House one track's drive in a window cleaning robot. x runs along the belt from its middle, y up from the glass, z inward from the belt's centreline.

- Well: x ±70, z -14 to 37, roof y = 39. Bosses for 2.9 mm screws at x ±64.5, z = 18 end at y = 30; ledges at x ±12, z beyond -10.5, y = 28.8.
- Belt: 18 mm wide, lower tooth tips y = 3.7; the glass pushes it up with 76 N. Wheels reach z = 11.
- Motor: 24.2 mm can with flats 18.3 apart that face the case's back and the lid, 30.8 long, axis y = 16.5, z = 23; front x = 5.4, nose 8 mm. Its 3 mm lead leaves through the well's roof at x = -27.6, z = 28.5.
- 3 mm gear pins at (27.4, 18), (16.6, 27.5), from z = 13.2; their gears begin at z = 17.5 and 21.
- Drive bush: 10 mm at (45, 18), flange on z = 15.3.
- Tensioner: 15.8 mm journal at (-45, 17.2), shoulder z = 17.2.
- Lid: z = 32.3; 2.2 mm screws at (±63, 18), (12.5, 5.2).

120,000 a year.

Gear centres and belt tension must stay put for years, so I choose nylon with 30% glass, which creeps little. Moulding puts all the seats into one piece: an open box with 1.6 mm sides and a 2 mm back, closed by the lid.

The belt runs beside the box, so its 76 N would twist a case held by the screws alone. An outrigger therefore passes through the belt's loop to the ledges. With supports at about z = -12 and 18, the ledges take some 46 N and the screwed ears 30 N. Both push upward against the chassis, so the screws needn't carry it.

A shoe stands 0.2 to 0.4 mm over the lower run's teeth and backs the belt between its wheels.

Inside, ribs cut to the can's curve cradle the motor, open toward the lid, so it drops straight in. Bosses with chamfered mouths take bush, journal and pins. The ears have shallow sockets that centre on the chassis's bosses.

The part in build123d (millimetres):

```python
"""Gear case."""

import functools
import math
from build123d import *

WALL, THIN, RIB = 2, 1.5, 1.2  # back, outrigger and ears; the motor's front rib; its other ribs
DRAFT = 0.5
BLEND, ROOT = 0.9, 0.6  # radii of the mouldings' inside corners: between walls, and at the roots of ribs and bosses
SMALL_PILOT = 1.8
SMALL_BOSS = 4.6
LARGE_CLEAR = 3.3
LARGE_BOSS = 6
AXLE_X = 45
AXLE_H = 18
BELT_PITCH = 5
BELT_W = 18
WHEEL_TEETH = 20
PITCH_R = BELT_PITCH * WHEEL_TEETH / (2 * math.pi)
LAND = 0.42  # T5: the wheel's tips lie this far inside the cords
CASE_OUT, CASE_R, CASE_WALL, CASE_RIM = 11.7, 16, 1.6, 32.3
CASE_IN = CASE_OUT + WALL
BUSH_SEAT = 15.3
END_PLAY = 0.2
FINE = 0.6
COARSE = 0.8
WORM_WHEEL_TEETH, PINION_TEETH, MIDDLE_TEETH, OUTPUT_TEETH = 25, 12, 36, 32  # 25 x 3 x 2.67 = 200 to 1
WORM_PITCH_D = 7
MOTOR_D = 24.2
MOTOR_L = 30.8
MOTOR_FACE = 5.4
MOTOR_H = 16.5
MOTOR_NOSE = 8
MOTOR_Z = (CASE_IN + CASE_RIM) / 2
MIDDLE_AT = (AXLE_X - COARSE * (PINION_TEETH + OUTPUT_TEETH) / 2, AXLE_H)
WORM_WHEEL_H = MOTOR_H + (WORM_PITCH_D + FINE * WORM_WHEEL_TEETH) / 2
WORM_WHEEL_AT = (MIDDLE_AT[0] - math.sqrt((FINE * (PINION_TEETH + MIDDLE_TEETH) / 2) ** 2 - (WORM_WHEEL_H - AXLE_H) ** 2), WORM_WHEEL_H)
GEAR_PIN = (3, 22)
GEAR_PIN_Z = 13.2
WORM_WHEEL_Z = 21
OUTPUT_Z = 17.5
LID_SCREWS = [(AXLE_X + 18, AXLE_H), (-AXLE_X - 18, AXLE_H), (12.5, 5.2)]
THROW = 0.8
ECCENTRIC_D = (15.8, 13.8)
ECCENTRIC_SEAT = 17.2
ECCENTRIC_AT = (-AXLE_X, AXLE_H - THROW)
MOUNT_X, MOUNT_H, MOUNT_Z, LEAD_X, LEAD_Z = 64.5, 30, 18, -27.6, 28.5
OUTRIGGER_X = 12
OUTRIGGER_H = 29
OUTRIGGER_TIP = -13.2
LOW = (Align.CENTER, Align.CENTER, Align.MIN)


def slope(degrees):
    return math.tan(math.radians(degrees))


def rounded(w, h, r=0, at=((0, 0),)):
    """Rectangles with round corners; an oblong where r is half the shorter side."""
    with BuildSketch() as outline:
        with Locations(*at):
            if 2 * r >= min(w, h):
                SlotOverall(max(w, h), min(w, h), rotation=90 * (h > w))
            elif r:
                RectangleRounded(w, h, r)
            else:
                Rectangle(w, h)
    return outline.sketch


def outline_of(*points):
    with BuildSketch() as outline:
        with BuildLine():
            Polyline(*points, close=True)
        make_face()
    return outline.sketch


def drafted(outline, root, tip, lean=DRAFT, edge=0):
    """Solids that have the outline at the height root and narrow toward the height tip, where their edge has the radius edge."""
    way, solids = (0, 0, math.copysign(1, tip - root)), []
    for face in outline.faces():
        with BuildPart() as prism:
            extrude(Pos(0, 0, root) * face, amount=abs(tip - root), dir=way)
            if lean:
                draft([f for f in prism.faces() if abs(f.normal_at().Z) < 0.5], Plane((0, 0, root), z_dir=way), lean)
            if edge:
                fillet(prism.faces().sort_by(Axis((0, 0, 0), way))[-1].edges(), edge)
        solids.append(prism.solid())
    return solids


def block(outline, root, tip, lean=DRAFT, mode=Mode.ADD, places=(Location(),), edge=0):
    """A feature: drafted walls, ribs or pockets."""
    with Locations(*places):
        add(drafted(outline, root, tip, lean, edge), mode=mode)


def boss(at, d, root, tip, lean=DRAFT, mode=Mode.ADD):
    """A feature: round bosses, d across at the height tip and wider toward root."""
    ends = (d / 2 + abs(tip - root) * slope(lean), d / 2)
    with Locations(*[(x, y, min(root, tip)) for x, y in at]):
        if lean:
            Cone(*(ends if tip > root else ends[::-1]), abs(tip - root), align=LOW, mode=mode)
        else:
            Cylinder(d / 2, abs(tip - root), align=LOW, mode=mode)


def hole(at, d, mouth, end, lean=0):
    boss(at, d, mouth, end, lean, Mode.SUBTRACT)


def pilot_hole(at, d, mouth, end):
    """A feature: cored holes for thread-forming screws, straight where the thread grips and drafted beyond."""
    grip = mouth + math.copysign(3 * d, end - mouth)
    hole(at, d, mouth, grip)
    hole(at, d - 2 * abs(end - grip) * slope(0.7), grip, end, 0.7)


def lead_in(at, d, mouth, inward, size=0.4):
    """The chamfer at the mouth of holes that run from there toward +z (inward = 1) or -z."""
    boss(at, d, mouth, mouth + inward * size, 45, Mode.SUBTRACT)


def inside_corners(moulding, but=()):
    """The sharp inside corners of a moulding as built so far, but for those that lie at the heights named."""
    sides, corners = {}, []
    for face in moulding.faces():
        for edge in face.edges():
            sides.setdefault(edge, []).append((face, edge))
    for edge, pair in sides.items():
        if len(pair) == 2 and not any(abs((edge @ 0.5).Z - z) < 0.001 for z in but):
            first, second = (face.normal_at(edge @ 0.5) for face, _ in pair)
            if first.get_angle(second) > 20 and first.cross(second).dot(pair[0][1] % 0.5) < 0:
                corners.append(edge)
    return corners


AXLES, GEAR_AXES = [(AXLE_X, AXLE_H), (-AXLE_X, AXLE_H)], [WORM_WHEEL_AT, MIDDLE_AT]


def case_plan(inset, ears=False):
    with BuildSketch() as outline:
        with Locations((0, AXLE_H)):
            SlotCenterToCenter(2 * AXLE_X, 2 * (CASE_R - inset))
        with Locations(WORM_WHEEL_AT):
            Circle(10.6 - inset)
        if ears:
            with Locations(*LID_SCREWS[:2]):
                SlotCenterToCenter(1, 5)
    return outline.sketch


def lead_notch():
    """The way of the motor's lead through the case's rim."""
    return drafted(rounded(4, 6, at=[(LEAD_X, AXLE_H + CASE_R - 1)]), CASE_RIM + 1, LEAD_Z - 1.8, 4)


@functools.cache
def make_gear_case():
    rear = MOTOR_FACE - MOTOR_L - 0.1
    with BuildPart() as seats:  # the motor's seats, open toward the lid
        for d, start, end in ((MOTOR_D + 0.1, rear + 1, MOTOR_FACE - 1), (MOTOR_NOSE + 0.1, MOTOR_FACE - 1, MOTOR_FACE + 3)):
            with BuildSketch(Plane.YZ.offset(start)):
                with Locations((MOTOR_H, MOTOR_Z)):
                    Circle(d / 2)
                    Trapezoid(d + 0.6, 6, 88.3, rotation=180, align=(Align.CENTER, Align.MAX))
            extrude(amount=end - start)
        split(bisect_by=Plane.XY.offset(CASE_IN))
    with BuildPart() as case:
        block(case_plan(0), CASE_RIM, CASE_OUT)
        shoe = AXLE_H - PITCH_R + LAND + 1.4  # backs the belt's lower run between the wheels
        block(outline_of((-22, shoe), (22, shoe), (25, shoe + 1.5), (24.2, shoe + 3.3), (21.5, shoe + 2), (-21.5, shoe + 2), (-24.2, shoe + 3.3), (-25, shoe + 1.5)), CASE_OUT, -BELT_W / 2)
        out, within, low = OUTRIGGER_X + WALL / 2, OUTRIGGER_X - WALL / 2, shoe + 1
        half = [(out, OUTRIGGER_H), (out, low), (within, low), (within, OUTRIGGER_H - WALL)]
        block(outline_of(*half, *[(-x, y) for x, y in half[::-1]]), CASE_OUT, OUTRIGGER_TIP)  # the outrigger reaches through the belt, so that the suction's load lies between two supports
        block(rounded(15, WALL, at=[(s * (MOUNT_X - 3), MOUNT_H - WALL / 2) for s in (1, -1)]), CASE_RIM, CASE_OUT)  # ears, screwed on from below
        fillet(inside_corners(case, but=[-BELT_W / 2]), BLEND)
        block(case_plan(CASE_WALL), CASE_RIM, CASE_IN, mode=Mode.SUBTRACT)
        # the motor's cradle, the boss of the lid's middle screw, and the seats of bush, eccentric and gear pins
        block(rounded(RIB + 0.2, 2 * CASE_R - 1.5, at=[(x, AXLE_H) for x in (-3, -17)]), CASE_IN, MOTOR_Z + 3)
        block(rounded(THIN + 0.1, 2 * CASE_R - 1.5, at=[(MOTOR_FACE + THIN / 2 + 0.05, AXLE_H)]), CASE_IN, MOTOR_Z + 5)
        block(rounded(RIB + 0.2, 3.8, at=[(rear - RIB / 2 - 0.1, MOTOR_H - 11.9)]), CASE_IN, MOTOR_Z + 3)
        block(rounded(RIB + 0.2, 6.8, at=[(rear - RIB / 2 - 0.1, MOTOR_H + 13.4)]), CASE_IN, MOTOR_Z + 3)
        boss(LID_SCREWS[2:], SMALL_BOSS, CASE_IN, CASE_RIM)
        bores = ((AXLES[0], 9.9, BUSH_SEAT), (ECCENTRIC_AT, ECCENTRIC_D[0] + 0.1, ECCENTRIC_SEAT - 0.1))
        pins = list(zip(GEAR_AXES, (WORM_WHEEL_Z - END_PLAY, OUTPUT_Z - END_PLAY)))
        for at, d, top in bores:
            boss([at], d + 4, CASE_IN, top)
        for at, top in pins:
            boss([at], GEAR_PIN[0] + 3, CASE_IN, top)
        fillet(inside_corners(case, but=[-BELT_W / 2, MOTOR_Z + 3, MOTOR_Z + 5]), ROOT)
        add(seats.part, mode=Mode.SUBTRACT)
        for at, d, top in bores:
            hole([at], d, CASE_OUT, top)
            lead_in([at], d, top, -1)
        for at, top in pins:
            hole([at], GEAR_PIN[0] + 0.05, top, GEAR_PIN_Z)
            lead_in([at], GEAR_PIN[0] + 0.05, top, -1, 0.3)
        block(rounded(6, 5, 5, LID_SCREWS[:2]), CASE_RIM, CASE_RIM - 7)
        pilot_hole(LID_SCREWS[2:], SMALL_PILOT, CASE_RIM, CASE_IN + 1)
        hole(LID_SCREWS[:2], SMALL_PILOT, CASE_RIM, CASE_RIM - 7)
        add(lead_notch(), mode=Mode.SUBTRACT)
        mounts = [(x, -MOUNT_Z) for x in (MOUNT_X, -MOUNT_X)]
        with BuildPart(mode=Mode.PRIVATE) as sockets:
            boss(mounts, LARGE_BOSS + 2.6, MOUNT_H - 1, MOUNT_H + 1.2, 0)
            hole(mounts, LARGE_BOSS + 0.2, MOUNT_H + 1.2, MOUNT_H, 8)
        with BuildPart(mode=Mode.PRIVATE) as holes:
            boss(mounts, LARGE_CLEAR, MOUNT_H, MOUNT_H - WALL, 0)
        with Locations(Rot(-90, 0, 0)):
            add(sockets.part)
            add(holes.part, mode=Mode.SUBTRACT)
    return case.part


result = make_gear_case()
```
